A vertical ram slides in a housing that is still open in front. Design the piece that closes it and stops the ram at both ends of its travel. Heights count from the housing's floor, widths from the ram's middle.

The side plates are 360 mm high and 12 mm thick, centred at ±66; at their front edges 2 mm more stands inward, to ±58. The ram runs 24 mm behind the plane of your front face. At the bottom of travel its top plate comes down to 375 mm, onto two buffers that you carry: 20 mm in diameter, 25 mm high, M6 stud 8 mm long. At the top of travel a 70 mm wide block on the ram's foot rises in your plane, and its own two buffers, at ±13, must meet a face at 34 mm.

An overrun brings about 5 kN upward or downward, and about 20 kN if the drive still pushes with its peak of 4 kN. An energy chain's end is screwed on in front, at ±14 and 311 mm high. Two 6 mm leads slant through your plane, from ±46 behind to ±36 in front, 351 mm high. 50 a year.

The plate works as a lid and as a double end stop. It is 144 mm wide, to cover both side plates, and 20 mm thick, which gives the 20 mm buffers a full seat on its edge and leaves 4 mm to the ram.

The upper edge is cut down to 350 mm between the leads, so buffers 25 mm high end at 375 mm. Their M6 threads are 10 mm deep, at ±21.5. Beside them two notches, 22 mm wide and 34 mm deep, let the leads through.

The plate reaches 16 mm below the floor. A notch there, 74 mm wide, admits the rising block with 2 mm on each side, and its ceiling at 34 mm meets the buffers. The 9 mm corner radii leave ±28 mm flat, and the buffers need ±23.

Eight M5 screws, four in each side plate, share 20 kN at about 2.5 kN each; one of class 8.8 shears at about 6 kN. Two M5 threads take the chain. Milling from 6061 plate makes the outline and all cross holes; the buffer threads are tapped in a jig.

The model, in build123d:

```python
"""Front plate. Takes both ends of the ram's travel: two buffers stand in its upper notch, and the two on the cheek, the block on the ram's foot, run into the lower one."""

from math import pi, sin
from build123d import *

PITCH = {4: 0.7, 5: 0.8, 6: 1, 8: 1.25, 12: 1.75, 14: 2}
CORE = {4: 3.3, 5: 4.2, 6: 5, 8: 6.8, 12: 10.2, 14: 12}
CLEAR = {4: 4.5, 5: 5.5, 6: 6.6, 8: 9, 14: 16}
CBORE = {5: 10, 6: 11, 8: 15}
SINK = {5: 5.5, 6: 7, 8: 9}
SMALL_BUFFER = (20, 25, 6, 8)
Z_TRAVEL = 1140
BLOCK = {25: dict(w=48, l=84, body=58, h=36, under=5.5, pitch=(35, 35), screw=6, deep=6), 20: dict(w=44, l=77.5, body=50.5, h=30, under=4.6, pitch=(36, 32), screw=5, deep=6)}
BRIDGE_H = 80
BRIDGE_Z = 1682
BRIDGE_TOP_Z = BRIDGE_Z + BRIDGE_H
POCKET_R = 9
POCKET_PLAY = 2
DECK_Z, DECK_T = BRIDGE_TOP_Z + BLOCK[20]["h"], 16
HOUSING_Z, HOUSING_H = DECK_Z + DECK_T, 360
RAM_W = 60
RAM_L = 1600
WALL_T = 12
FRONT_T = 20
TOP_GAP = 15
SIDE_X = RAM_W / 2 + BLOCK[20]["h"]
FACE_ROWS = (18, 126, 234, 342)
RAM_TOP_Z = HOUSING_Z + HOUSING_H + TOP_GAP
RAM_Z = RAM_TOP_Z - RAM_L
CHEEK_W = 70
CHEEK_H = 94
Z_BUFFER_X = 21.5
BUFFER_SEATS = (RAM_Z + CHEEK_H + SMALL_BUFFER[1] + Z_TRAVEL - HOUSING_Z, HOUSING_H + TOP_GAP - SMALL_BUFFER[1])  # in the front plate's lower and upper edge
Z_LANE = 19
Z_CHAIN = dict(r=75, h=36, w=66, window=32, fixed=10, bow=4, moving=9, lanes={"air": -Z_LANE, "tool": Z_LANE})
CHAIN_TAB = 24
CHAIN_SCREWS = 28
Z_LOOP_Z = 1515
CABLE_NOTCH = (43, 22, 34)
UP = (0, 0, 1)
FRONT = (0, -1, 0)
UNDER = (Align.CENTER, Align.CENTER, Align.MAX)
SIDES = (-1, 1)


def facing(points, way):
    """A place at each point, with its z pointing that way."""
    return [Location(Plane(p, z_dir=way)) for p in points]


def drill(points, way, d, depth):
    """Holes into the face that looks that way."""
    with Locations(*facing(points, way)):
        Cylinder(d / 2, depth, align=UNDER, mode=Mode.SUBTRACT)


def tap(points, way, d, depth):
    """Blind threads, drilled three pitches deeper."""
    drill(points, way, d, depth)
    drill(points, way, CORE[d], depth + 3 * PITCH[d])


def counterbore(points, way, d, depth, sink=None):
    """Clearance holes that sink a cap screw's head."""
    drill(points, way, CLEAR[d], depth)
    drill(points, way, CBORE[d], sink or SINK[d])


def patch(x0, x1, y0, y1, r=0, mode=Mode.ADD):
    """A rectangle between these limits in the open sketch."""
    with Locations(((x0 + x1) / 2, (y0 + y1) / 2)):
        if r:
            RectangleRounded(abs(x1 - x0), abs(y1 - y0), r, mode=mode)
        else:
            Rectangle(abs(x1 - x0), abs(y1 - y0), mode=mode)


def link_pitch(chain):
    return 2 * chain["r"] * sin(pi / 2 / chain["bow"])


def leg(chain, end):
    """From the middle of the chain's half turn to the tab of its fixed or moving end."""
    return chain[end] * link_pitch(chain) + chain["h"] / 2


def chain_holes(chain, end, lift=0):
    """The two screw holes of the chain's fixed or moving end, lift outside its back."""
    y = (chain["r"] + chain["h"] / 2 + lift) * (1 if end == "moving" else -1)
    return [(leg(chain, end) + CHAIN_TAB / 2, y, s * CHAIN_SCREWS / 2) for s in SIDES]


WALL_X = SIDE_X + WALL_T / 2

(at, wide, deep), (lower, upper) = CABLE_NOTCH, BUFFER_SEATS
with BuildPart() as plate:
    with BuildSketch(Plane.XZ):
        patch(-SIDE_X - WALL_T, SIDE_X + WALL_T, -DECK_T, HOUSING_H)
        with Locations(*[(s * at, HOUSING_H) for s in SIDES]):
            RectangleRounded(wide, 2 * deep, POCKET_R, mode=Mode.SUBTRACT)
        patch(-at, at, upper, HOUSING_H, mode=Mode.SUBTRACT)
        patch(-CHEEK_W / 2 - POCKET_PLAY, CHEEK_W / 2 + POCKET_PLAY, -2 * DECK_T, lower, POCKET_R, Mode.SUBTRACT)
    extrude(amount=-FRONT_T)
    counterbore([(s * WALL_X, 0, z) for s in SIDES for z in FACE_ROWS], FRONT, 5, FRONT_T)
    drill([(z, 0, Z_LOOP_Z + x - HOUSING_Z) for x, _, z in chain_holes(Z_CHAIN, "fixed")], FRONT, 5, FRONT_T)
    tap([(s * Z_BUFFER_X, FRONT_T / 2, upper) for s in SIDES], UP, SMALL_BUFFER[2], SMALL_BUFFER[3] + 2)

result = plate.part
```
